A child's thumb moves a small slide switch in a toy's hand control through this piece, 2 mm each way from a centre stop. Measured from the tip of the switch's lever (2 mm along the travel by 1.5 mm, standing 4 mm above the switch body), the cover's underside is 2.4 mm and its top 4.0 mm up, with a round-ended slot of 20 x 7.4 mm along the travel, centred 2.8 mm to the front; under the cover, side walls leave 29.4 mm along the travel and screw bosses 9.4 mm across it, both centred on the slot. A socket 7.7 mm wide, its top 4.6 mm below the tip, begins 4.1 mm in front of the lever; a thumb pushes with about 3 N and also leans down, the slot must stay covered, and 100,000 are needed a year.

The plate must cover a 20 mm slot through 4 mm of travel, so it needs over 24 mm; the side walls allow 25.4. I make it 24.6 x 9 mm and 1.3 mm thick. It runs 0.7 mm below the cover, so tolerances don't make it drag.

The knob is 15.6 mm long. That leaves 2.2 mm at each end, so the switch's own stops act before the slot does. The knob stays just below the cover's top. Only two round bosses stand out, by 0.9 mm. They are 2.4 mm apart, so the thumb lies on both, and their edges press into its pad and give it hold.

Underneath, a small socket 3 mm deep is pressed on the lever with 0.03 mm of grip and carries the slider. Since the thumb also leans down, a skid ends 0.2 mm above the neighbouring socket and takes part of the weight. It is 3.7 mm wide, so it stays over that socket at both ends of the travel.

ABS, injection moulded, gives this shape in one piece. Two holes from below hollow the knob under the bosses and limit sink marks.

The part in FreeCAD (millimetres):

```python
"""Slider. x runs along the travel and y to the rear; the origin is the middle of its plate's underside. The lever's tip lies at y = 2.8, z = -0.4. Its fork is pressed on the switch's lever, which carries it clear of the cover."""

import FreeCAD as App
import Part
from FreeCAD import Vector
from math import radians, tan

PITCH = 8
GAP = 0.2  # between neighbours
DRAFT = 0.6
RIB = 1.2
BOARD_T = 1.2
USB_SOCKET = (7.7, 3.9)
HAND_H = 22.4
HAND_TOP = 1.6
HAND_CEILING = HAND_H - HAND_TOP
SLIDER_Y, SLIDER_SLOT, SLIDER_PLATE = -32, (20, 7.4), (24.6, 9, 1.3)
KNOB_H, KNOB_BOSS = 1.8, (5.6, 1.4)  # the slider's knob over its plate; the two bosses that a thumb lies on
SWITCH_BOARD_Z = 8.7
SWITCH_Y, SWITCH_BODY, SWITCH_LEVER, THROW = -29.2, (11.6, 5.6, 4.5), (2, 1.5, 4), 2
SLIDER_PLAY = 0.7  # under the cover: the heights of posts, board, switch and mouldings may add 0.6
OVERTRAVEL, LEVER_GRIP = 0.2, 0.03  # of the slider in its slot; of its fork on the lever


def row(count):
    """Places on the pitch, about the middle."""
    return [(k - (count - 1) / 2) * PITCH for k in range(count)]


def box(x, y, z, length, width, height):
    """A box that stands on z, centred on x and y."""
    return Part.makeBox(length, width, height, Vector(x - length / 2, y - width / 2, z))


def slot(z, length, width, height):
    """A round-ended bar along x that stands on z."""
    r = width / 2
    c = length / 2 - r
    a, b = Vector(-c, -r, z), Vector(c, -r, z)
    d, e = Vector(c, r, z), Vector(-c, r, z)
    wire = Part.Wire([
        Part.LineSegment(a, b).toShape(),
        Part.Arc(b, Vector(c + r, 0, z), d).toShape(),
        Part.LineSegment(d, e).toShape(),
        Part.Arc(e, Vector(-c - r, 0, z), a).toShape(),
    ])
    return Part.Face(wire).extrude(Vector(0, 0, height))


def block(x, y, z, length, width, height):
    """A drafted rib or pillar that narrows from z to z + height, up or down."""
    wires = []
    for level, less in ((z, 0), (z + height, 2 * abs(height) * tan(radians(DRAFT)))):
        dx, dy = (length - less) / 2, (width - less) / 2
        corners = [(-dx, -dy), (dx, -dy), (dx, dy), (-dx, dy), (-dx, -dy)]
        wires.append(Part.makePolygon([Vector(x + u, y + v, level) for u, v in corners]))
    return Part.makeLoft(wires, True, True)


def post(x, y, z, d, height):
    """A drafted round boss or core hole that narrows from z to z + height."""
    return Part.makeCone(d / 2, d / 2 - height * tan(radians(DRAFT)), height, Vector(x, y, z))


SWITCH_TOP = SWITCH_BOARD_Z + BOARD_T
SLIDER_Z = HAND_CEILING - SLIDER_PLAY - SLIDER_PLATE[2]

fork_y, top = SWITCH_Y - SLIDER_Y, SLIDER_PLATE[2]
lever_tip = SWITCH_TOP + SWITCH_BODY[2] + SWITCH_LEVER[2] - SLIDER_Z

plate = box(0, 0, 0, *SLIDER_PLATE)
plate = plate.makeFillet(1.5, [e for e in plate.Edges if abs(e.CenterOfMass.z - top / 2) < 0.01])
knob = slot(top, SLIDER_SLOT[0] - 2 * (THROW + OVERTRAVEL), SLIDER_SLOT[1] - 0.4, KNOB_H)
bosses = [Part.makeCylinder(KNOB_BOSS[0] / 2, KNOB_BOSS[1], Vector(x, 0, top + KNOB_H)) for x in row(2)]
part = plate.multiFuse([knob] + bosses).removeSplitter()
boss_top = top + KNOB_H + KNOB_BOSS[1]
part = part.makeFillet(1, [e for e in part.Edges if e.CenterOfMass.z > boss_top - 0.01])
for x in row(2):  # cored from below
    part = part.cut(post(x, 0, 0, 3.2, top + KNOB_H))

part = part.fuse(block(0, fork_y, 0, SWITCH_LEVER[0] + 2.2, SWITCH_LEVER[1] + 1.9, lever_tip - 3))
part = part.cut(box(0, fork_y, lever_tip - 3, SWITCH_LEVER[0] - LEVER_GRIP, SWITCH_LEVER[1] - LEVER_GRIP, 3))
drop = SLIDER_Z - SWITCH_TOP - USB_SOCKET[1] - GAP
part = part.fuse(block(0, -fork_y, 0, USB_SOCKET[0] - 2 * THROW, RIB, -drop))  # a skid over the socket shares the thumb's weight with the lever

result = part.removeSplitter()
Part.show(result)
```
